A suspension rocker on a mobile robot swings 3 degrees each way on this pin. Measure along the pin from the inboard face of the inboard lug, positive outboard.

Two 12 mm steel lugs, at 0 to 12 and 147 to 159, have holes reamed to 25 mm. Between them the rocker brings two flanged bronze bushes with 25 mm bores, at 12.5 to 39.5 and 119.5 to 146.5. The pin must go in and come out from the inboard side, where there is 200 mm of free length. A 4 mm keeper plate is screwed to the inboard lug's face; its straight edge passes 9.2 mm from the pin's axis.

The rocker pushes up with 8.3 kN at worst, along a line as far out as 118 mm. Expect dust and the odd drip, and no regular greasing. We need 120 a year.

The outboard bush takes 8.3 x 92/107 = 7.1 kN, and its middle is 20 mm from the middle of the lug. The lug takes 8.3 x 112/147 = 6.3 kN, which bends the pin with 126 N m, or 82 MPa at 25 mm diameter. C45 carries this easily. The bush pressure is 11 MPa.

I turn the pin and nickel plate it against rust; all its sizes are over the plating. At 24.95 mm it slides through lugs and bushes with 0.05 mm play. It is 171 mm long, from 10 mm inboard of the first lug to 2 mm past the second.

A groove, 18 mm in diameter and 4.15 wide, starts at the lug's inboard face. The keeper drops 3.3 mm into it and holds the pin endways with 0.15 mm play. The groove is outside the lug, so the bending doesn't pass through it. Being round, it leaves the pin free to turn, so lug wear should be checked at service. Both ends have 1 mm chamfers for entry.

The model, in build123d:

```python
"""Pivot pin. Z points inboard, and z = 98 is the inboard face of the inboard lug."""

from functools import cache
from build123d import *

PIN_D = 25
PIVOT_FROM = -45
PIVOT_TO = 82
BUSH_FLANGE = 3.5
PIVOT_PLAY = 0.5
LUG_T = 12
LUG_AT = (PIVOT_FROM - BUSH_FLANGE - PIVOT_PLAY - LUG_T, PIVOT_TO + BUSH_FLANGE + PIVOT_PLAY)
KEEPER_GROOVE_D = 18
KEEPER_GROOVE_W = 4.15


def half_section(outside, inside=()):
    """Face to revolve about Z: outside and inside are (diameter, z), both from the low end to the high one."""
    inside = inside or [(0, outside[0][1]), (0, outside[-1][1])]
    return Face(Wire.make_polygon([(d / 2, 0, z) for d, z in [*outside, *reversed(inside)]]))


def rod(d, z0, z1, low=0.0, high=0.0):
    """A plain diameter as (diameter, z), with chamfers; negative ones open the mouth of a bore."""
    return [*([(d - 2 * low, z0), (d, z0 + abs(low))] if low else [(d, z0)]), *([(d, z1 - abs(high)), (d - 2 * high, z1)] if high else [(d, z1)])]


GROOVE_AT = LUG_AT[1] + LUG_T
PIVOT_PIN = [*rod(PIN_D - 0.05, LUG_AT[0] - 2, GROOVE_AT, 1), *rod(KEEPER_GROOVE_D, GROOVE_AT, GROOVE_AT + KEEPER_GROOVE_W),
             *rod(PIN_D - 0.05, GROOVE_AT + KEEPER_GROOVE_W, GROOVE_AT + 10, 0, 1)], []


def turned(profile):
    with BuildPart() as piece:
        revolve(half_section(*profile), Axis.Z)
    return piece.part


@cache
def make_pivot_pin():
    return turned(PIVOT_PIN)


result = make_pivot_pin()
```
